A floor robot has a castor at each end, on a sprung frame that keeps all wheels on an uneven deck. This piece carries one castor. Measure from the centre of the castor's top plate.

- Castor: plate 50 x 50, four M5 screws from below on a 38 x 38 square.
- Steel tube, 14 mm across: axis 100 to the right and 16 up. The arm must turn as one with it.
- Spring: 21 across, pressing down 52 to the left with 15 N, round a fixed vertical pin of 8.5.
- At the robot's front castor, two chassis screws lie below, 72 to the right, 13 behind and 2 ahead of the centre. A driver must reach them from above.

The frame swings 2.9 degrees down and 2.1 up. The castor pushes up with at most 100 N, and the spring end then meets a stop. 4,000 a year.

The load bends the arm between tube and stop: 100 N x 100 x 52/152 = 3.4 N m at the castor. A flat strip would be springy there, so the arm is a channel of 2 mm mild steel, 62 wide with sides 14 high. That bends at about 16 MPa. It is laser cut and bent, without dedicated dies.

Toward the tube the sides rise to 29, since the axis lies 16 up and needs metal all round its 14.2 holes. Steel lets the arm be welded to the tube, which makes the two turn as one.

The floor has four 6.4 holes for M5 press nuts, so the castor is screwed on from below. The spring's pin passes a slot of 10.5 x 11.5. Its long side points at the tube, because the swing shifts the floor by up to 1 mm that way. A 38 x 54 window lets the driver through.

The model, in FreeCAD:

```python
"""Castor arm. A channel about its castor, with taller cheeks at the tube. At the front castor, the two chassis screws below are reached through its window."""

import FreeCAD as App
import Part
from FreeCAD import Vector

SHEET = 2
CLINCH = {3: (4.2, 6.3, 1.5), 4: (5.4, 7.9, 2), 5: (6.4, 8.7, 2)}  # press nuts: shank, body, height
CASTOR_H = 56
CASTOR_PITCH = 38
CASTOR_LEVER, SPRING_LEVER = 100, 152
SWING_W, SWING_H, SWING_END, SWING_WINDOW, SWING_WINDOW_Y = 62, 14, 13, (38, 54), -58
PIVOT_Z = 72
PIVOT_D = 14
POST_OUT = SPRING_LEVER - CASTOR_LEVER
GUIDE_NECK = 8.5
SIDES = (1, -1)


def corners(x, y, about=(0, 0)):
    return [(about[0] + i * x, about[1] + j * y) for i in SIDES for j in SIDES]


CASTOR_SCREWS = corners(CASTOR_PITCH / 2, CASTOR_PITCH / 2)


def trough(half_width, floor, radius):
    """A block along the arm, with its two long lower edges rounded."""
    block = Part.makeBox(2 * half_width, end - start, top - floor, Vector(-half_width, start, floor))
    edges = [e for e in block.Edges if abs(e.CenterOfMass.z - floor) < 0.01 and abs(e.CenterOfMass.x) > 1]
    return block.makeFillet(radius, edges)


def slot(width, length, y):
    """A slot through the sheet, long in y."""
    r, h = width / 2, (length - width) / 2
    outline = Part.Wire([
        Part.makeLine(Vector(r, y - h, 0), Vector(r, y + h, 0)),
        Part.Arc(Vector(r, y + h, 0), Vector(0, y + h + r, 0), Vector(-r, y + h, 0)).toShape(),
        Part.makeLine(Vector(-r, y + h, 0), Vector(-r, y - h, 0)),
        Part.Arc(Vector(-r, y - h, 0), Vector(0, y - h - r, 0), Vector(r, y - h, 0)).toShape(),
    ])
    return Part.Face(outline).extrude(Vector(0, 0, SHEET))


start, end, axis = -CASTOR_LEVER - SWING_END, POST_OUT + SWING_END, PIVOT_Z - CASTOR_H
top, cheek = axis + SWING_END, SWING_END - CASTOR_LEVER

arm = trough(SWING_W / 2, 0, 2 * SHEET).cut(trough(SWING_W / 2 - SHEET, SHEET, SHEET))

profile = [(cheek, top), (cheek + 30, SWING_H), (end, SWING_H), (end, top), (cheek, top)]
above = Part.Face(Part.makePolygon([Vector(-SWING_W, y, z) for y, z in profile]))
arm = arm.cut(above.extrude(Vector(2 * SWING_W, 0, 0)))
arm = arm.cut(Part.makeCylinder(PIVOT_D / 2 + 0.1, 2 * SWING_W, Vector(-SWING_W, -CASTOR_LEVER, axis), Vector(1, 0, 0)))

arm = arm.cut(slot(GUIDE_NECK + 2, GUIDE_NECK + 3, POST_OUT))
window_w, window_l = SWING_WINDOW
window = Part.makeBox(window_w, window_l, SHEET, Vector(-window_w / 2, SWING_WINDOW_Y - window_l / 2, 0))
window = window.makeFillet(4, [e for e in window.Edges if e.BoundBox.ZLength > SHEET / 2])
arm = arm.cut(window)
for x, y in CASTOR_SCREWS:
    arm = arm.cut(Part.makeCylinder(CLINCH[5][0] / 2, SHEET, Vector(x, y, 0)))

result = arm
Part.show(result)
```
